Design the sliding finger of an air gripper; each gripper has two, facing each other, so 12,000 a year. Heights start at the finger's back.

It rides in a channel 12.2 mm wide whose top is at height 4.0, on two rows of six 2.5 mm balls at height 1.85, 5.55 either side of the middle. A lever's 4.46 mm ball tip pushes it from behind and reaches 2.7 mm in. That push point travels from 10.35 to 15.65 mm off the gripper's centre, and the gap between gripping faces must follow from 16.3 or less to 26.3 or more. A 0.8 mm plate closes the balls in at each end, with two M2 screws at height 2.9, 2.35 either side of the middle.

Customers' jaws are 10 mm wide and use two M4 through threads, 9 apart, the first 5 from the tip. The tip may reach height 26.5. Grip is up to 92 N at the outer thread. Our sintering furnace takes sections up to 6 mm.

With a post 8 mm thick on a foot 6.5 mm high, the finger is too thick for the furnace, so it is milled from 420 flat bar, drilled and tapped, hardened, then ground on its raceways, jaw faces and socket.

The foot is 18.6 mm long. Six balls fill 15 mm and the row rolls half the finger's 5.3 mm, so 17.65 is the least that works. With the fingers shut, 10.35 − 9.3 − 0.8 leaves 0.25 mm from each end plate to the centre. The raceways are gothic arches of 1.3 mm radius, with funnels at their ends.

The gripping face lies 2.35 mm inward of the socket, which gives gaps of 16.0 to 26.6 mm. The socket is 4.5 mm across, 0.04 over the lever's tip, and 4.2 deep.

The post is 8 x 10 mm and 20 long. Eight millimetres gives the M4 threads two diameters of grip, and bending at the root is only 92 x 15 / 107 = 13 MPa.

The model, in OpenSCAD:

```openscad
// Finger. From the mouth of the lever socket, in the finger's back; heights run along x, and +y is outward.

$fn = 96;
eps = 0.01;

PITCH = [[2, 0.4], [2.5, 0.45], [3, 0.5], [4, 0.7], [5, 0.8]];  // ISO metric coarse
TAP_RUN = 3;  // pitches drilled past a blind thread
DRILL_POINT = 118;
REAM_STOCK = 0.2;  // the drill is so much smaller than the reamer,
REAM_RUN = 0.5;    // and goes so much deeper
MOUTH = 0.2;  // chamfers at tapped holes
EDGE = 0.3;   // chamfers at fits and broken edges
PIVOT_Y = 13;
BALL_D = 2.5;
RACE_X = 7.35;
RACE_Z = 5.55;
RACE_R = 1.3;  // gothic arch of 0.52 ball diameters; the grip at 0.7 MPa loads it to 2200 MPa
CONTACT_ANGLE = 45;
RELIEF_D = 1;   // in the arch's root: holds grease, and clears the wheel's tip
RELIEF_AT = 1;  // from the ball's centre
FUNNEL_L = 0.6;  // leads the balls into each end of a raceway
FUNNEL_ANGLE = 20;
FOOT_X = 5.5;
FOOT_H = 6.5;
FOOT_L = 18.6;
FINGER_L = 20;
FINGER_T = 8;
FINGER_W = 10;
FINGER_ROOT_R = 0.5;
JAW_M = 4;  // M4 x 0.7 for the user's jaws
JAW_FROM_TIP = 5;
JAW_PITCH = 9;
JAW_MOUTH_D = 4.7;
SOCKET_D = 4.5;
SOCKET_DEPTH = 4.2;
GAP_SHUT = 16.3;
GAP_OPEN = 26.3;
PLATE_HOLE_X = 2.9;
PLATE_HOLE_Z = 2.35;
PLATE_M = 2;
PLATE_DEPTH = 4;
FINGER_H = FOOT_H + FINGER_L;
JAW_Y = (GAP_SHUT + GAP_OPEN) / 4 - PIVOT_Y;  // gripping face, from the socket
JAW_HOLES = [for (k = [0, 1]) FINGER_H - JAW_FROM_TIP - k * JAW_PITCH];
EMBED = 1;  // overlap of the post and its fillets with the foot

function tap_drill(m) = m - lookup(m, PITCH);

function drilled_depth(m, depth) = depth + TAP_RUN * lookup(m, PITCH);

function point_length(d) = d / 2 / tan(DRILL_POINT / 2);

// What a drill leaves, along z: a chamfered mouth, the hole, a narrower core past a thread, and the drill's point.
module hole_shape(d, depth, mouth_d = undef, core_d = undef, core_depth = undef) {
    r = d / 2;
    mouth_r = (is_undef(mouth_d) ? d + 2 * MOUTH : mouth_d) / 2;
    core = is_undef(core_d) ? [] : [[core_d / 2, depth], [core_d / 2, core_depth]];
    tip = is_undef(core_d) ? depth + point_length(d) : core_depth + point_length(core_d);
    rotate_extrude()
        polygon(concat(
            [[0, -eps], [mouth_r, -eps], [mouth_r, 0], [r, mouth_r - r], [r, depth]],
            core,
            [[0, tip]]
        ));
}

module thread_shape(m, depth) {
    hole_shape(m, depth, core_d = tap_drill(m), core_depth = drilled_depth(m, depth));
}

// A blind hole that is reamed or ground to size.
module reamed_shape(d, depth) {
    hole_shape(d, depth, d + 2 * EDGE, d - REAM_STOCK, depth + REAM_RUN);
}

// A gothic arch about a ball's centre, with its root toward the angle way; both arcs touch the ball.
module raceway(way) {
    rotate(way) {
        intersection_for (side = [1, -1])
            rotate(side * CONTACT_ANGLE)
                translate([BALL_D / 2 - RACE_R, 0])
                    circle(RACE_R);
        translate([RELIEF_AT, 0])
            circle(d = RELIEF_D);
    }
}

// The cones at both ends of two raceways that run along y, at x.
module funnels(x, length) {
    slope = tan(FUNNEL_ANGLE);
    for (s = [1, -1], z = [RACE_Z, -RACE_Z])
        translate([x, s * (length / 2 + eps), z])
            rotate([s * 90, 0, 0])
                cylinder(
                    h = 2 * FUNNEL_L + eps,
                    r1 = BALL_D / 2 + (FUNNEL_L + eps) * slope,
                    r2 = BALL_D / 2 - FUNNEL_L * slope
                );
}

// A block that rises along x, centred on the x axis.
module block(h, l, w) {
    translate([0, -l / 2, -w / 2])
        cube([h, l, w]);
}

// The foot's upright corners, beside the end plates, are not broken.
module foot() {
    hull() {
        block(FOOT_H - EDGE, FOOT_L, FINGER_W);
        block(FOOT_H, FOOT_L - 2 * EDGE, FINGER_W - 2 * EDGE);
    }
}

module post() {
    h = FINGER_L + EMBED;
    translate([FOOT_H - EMBED, JAW_Y + FINGER_T / 2, 0])
        hull() {
            block(h, FINGER_T - 2 * EDGE, FINGER_W - 2 * EDGE);
            block(h - EDGE, FINGER_T, FINGER_W - 2 * EDGE);
            block(h - EDGE, FINGER_T - 2 * EDGE, FINGER_W);
        }
}

// The fillet between the foot's top and the post's +y face, with its edges broken.
module root_fillet() {
    r = FINGER_ROOT_R;
    difference() {
        translate([-EMBED, -EMBED, -FINGER_W / 2])
            cube([r + EMBED, r + EMBED, FINGER_W]);
        translate([r, r, 0]) {
            cylinder(h = FINGER_W + 2 * eps, r = r, center = true);
            for (m = [0, 1])
                mirror([0, 0, m])
                    translate([0, 0, FINGER_W / 2 - EDGE])
                        cylinder(h = EDGE + eps, r1 = r, r2 = r + EDGE + eps);
        }
    }
}

difference() {
    union() {
        foot();
        post();
        translate([FOOT_H, JAW_Y + FINGER_T, 0])
            root_fillet();
        translate([FOOT_H, JAW_Y, 0])
            mirror([0, 1, 0])
                root_fillet();
    }

    // Raceways
    for (z = [1, -1])
        translate([RACE_X - FOOT_X, 0, z * RACE_Z])
            rotate([90, 0, 0])
                linear_extrude(FOOT_L + 2 * eps, center = true)
                    raceway(-90 * z);
    funnels(RACE_X - FOOT_X, FOOT_L);

    // Lever socket, jaw threads, and threads for the stop plates
    rotate([0, 90, 0])
        reamed_shape(SOCKET_D, SOCKET_DEPTH);
    for (side = [1, -1]) {
        face_y = side > 0 ? JAW_Y + FINGER_T : JAW_Y;
        for (x = JAW_HOLES)
            translate([x, face_y, 0])
                rotate([side * 90, 0, 0])
                    hole_shape(JAW_M, FINGER_T / 2 + EDGE, JAW_MOUTH_D);
        for (z = [PLATE_HOLE_Z, -PLATE_HOLE_Z])
            translate([PLATE_HOLE_X, side * FOOT_L / 2, z])
                rotate([side * 90, 0, 0])
                    thread_shape(PLATE_M, PLATE_DEPTH);
    }
}
```
